We need the core of a slip clutch that joins a gear to the 7.99 mm flipper axle of a small robot and lets go at 4.3 N m when the robot falls. The datum is the axle's 3 mm cross hole, which takes a spring pin. Outboard, a fixed bush flange stands at 2.8 mm. Inboard, the gear (bore 12.04, 5 thick) has its outer face at 3.2 mm. Behind it come a 2 mm pressure disc, whose 12.1 bore has two flats 10.06 apart, a disc spring of 12.2 bore pressed to 1.82 mm at 1700 N, and an M12 x 1 ring nut 4 mm thick. Friction is 0.14. It runs greased in a sealed hull; 400 a year.

One turned piece carries the whole pack, so the spring's 1700 N closes on itself and never reaches the bearings. I use stainless 420 from prehardened bar, because the thread and thin wall carry that force.

A 12 mm seat, 13 mm long, takes gear, disc, spring and nut. A flange of 23.5 x 1.6 mm backs the gear: two faces at about 9 mm radius give 2 x 0.14 x 1700 x 0.009 = 4.3 N m. Two flats, 10 mm across, turn the disc with the hub, so a slipping gear can't undo the nut. They end 0.3 mm under the gear, which keeps nearly its full round seat. About 1 mm of wall remains at the flats.

Outboard of the flange a 16 mm boss holds the pin. At 4.3 N m it presses with 358 N on 12 mm², 30 MPa. The boss ends 0.1 mm short of the bush flange and so also locates the axle sideways.

CAD program (FreeCAD, mm):

```python
"""Clutch hub. z runs outboard from the robot's middle; the cross hole, from which the brief measures, is at z = 30.2."""

import FreeCAD as App
import Part
from FreeCAD import Vector

SHAFT_D = 8
THRUST_T = 1
AXLE_IN = 34
SPUR_B = 5
CLUTCH_W = 27
CLUTCH_PIN_W = 30.2
CLUTCH_D = 25
CLUTCH_SEAT = 12
CLUTCH_FLATS = 10
CLUTCH_FLANGE = 2
CLUTCH_END = 8
PY = Vector(0, 1, 0)


def turned(*profile):
    """Revolves corners (diameter, z) about Z."""
    points = [Vector(d / 2, 0, z) for d, z in profile]
    face = Part.Face(Part.makePolygon(points + points[:1]))
    return face.revolve(Vector(0, 0, 0), Vector(0, 0, 1), 360)


def cross_hole(z):
    return Part.makeCylinder(3 / 2, 40, Vector(0, -20, z), PY)


def clutch_end(face, end, flange_d=CLUTCH_D - 1.5, flange=CLUTCH_FLANGE):
    """From end up to the flange: the ring nut's M12 x 1, then the seat of disc and gear."""
    return [(CLUTCH_SEAT - 1.4, end), (CLUTCH_SEAT, end + 0.7), (CLUTCH_SEAT, face), (flange_d, face), (flange_d, face + flange)]


def clutch_flats(end, long=CLUTCH_END):
    """Two flats turn the disc with the shaft, so that a slipping gear can't undo the nut; they end under the gear."""
    width = CLUTCH_SEAT - CLUTCH_FLATS / 2
    return [
        Part.makeBox(width, 2 * CLUTCH_SEAT, long + 0.3, Vector(x, -CLUTCH_SEAT, end))
        for x in (-CLUTCH_SEAT, CLUTCH_FLATS / 2)
    ]


AXLE_THRUST = AXLE_IN - THRUST_T - 0.1  # the hub's outboard end, 0.1 short of the bush flange

end, flange = CLUTCH_W - SPUR_B - CLUTCH_END, 1.6
hub = turned((SHAFT_D + 0.01, end), *clutch_end(CLUTCH_W, end, flange=flange), (16, CLUTCH_W + flange), (16, AXLE_THRUST), (SHAFT_D + 0.01, AXLE_THRUST))
for flat in clutch_flats(end):
    hub = hub.cut(flat)
hub = hub.cut(cross_hole(CLUTCH_PIN_W))

result = hub.removeSplitter()
Part.show(result)
```
